A round moving deck, 3 m across, has arms that reach from its main rails towards the rim and carry an 18 mm plywood floor. Measured from the rail's outer face, which lies 630 mm from the deck's centre line, the floor ends at 850 mm on the longest line, the deck's crosswise centre line, and a person's 1500 N may stand there. Only the arms beside that line carry the rim: lugs welded to their sides reach on to it and support it at up to 818 mm. The rail is aluminium, 100 mm high, and flush on top with the arm. Arms stand on the deck's crosswise centre line and 380 mm beside it, all alike, and must stay inside a circle of 1480 mm radius. In those beside it, one panel screw of 4.8 mm comes from below, 480 mm out. The number is 20 a year; low mass matters.

The root decides the section: 1500 N x 0.85 m = 1.28 kN m, right where the arm is welded. Heat softens 6063-T6 there to a yield of about 65 MPa. A 50 x 100 x 4 mm hollow profile set on edge has 28,200 mm³, which gives 45 MPa and about 3 mm of sag at the floor's edge. It also matches the rail's height. Steel would be stronger, but 2.9 times as heavy at the same size.

The arm is 760 mm long at mid height. Its outer end is sawn at 30° with the top longer, so the floor is carried 29 mm further out while the underside loses weight. On the line 380 mm off centre, the upper corner ends at a radius of 1476 mm, just inside the limit.

For the panel screw, a 5.5 mm hole in the top wall guides the shank. A 12 mm hole below it lets the head and the driver through.

The model, in CadQuery:

```python
"""Long arm. The origin is the middle of its length and height; the rail's outer face lies at x = -380, the rim towards +x, and z is up."""

import math
import cadquery as cq

w, h, wall, r = 50, 100, 4, 4
length = 760
bevel_end = 30
ARM_SCREW = 480
ARM_TOP = h / 2

# The side view, with the bevel at the rim's end
slant = ARM_TOP * math.tan(math.radians(bevel_end))
part = (
    cq.Workplane("XZ")
    .polyline([
        (-length / 2, -ARM_TOP),
        (length / 2 - slant, -ARM_TOP),
        (length / 2 + slant, ARM_TOP),
        (-length / 2, ARM_TOP),
    ])
    .close()
    .extrude(w / 2, both=True)
    .edges("|X")
    .fillet(r)
    .cut(cq.Workplane("XY").box(length + 2 * h, w - 2 * wall, h - 2 * wall))
)

# A panel's screw passes up through the top wall, its head and the driver through a larger hole in the bottom wall.
x = ARM_SCREW - length / 2
top = cq.Workplane("XY", origin=(x, 0, ARM_TOP)).circle(5.5 / 2).extrude(-(wall + 2))
bottom = cq.Workplane("XY", origin=(x, 0, -ARM_TOP)).circle(12 / 2).extrude(wall + 2)

result = part.cut(top).cut(bottom)
```
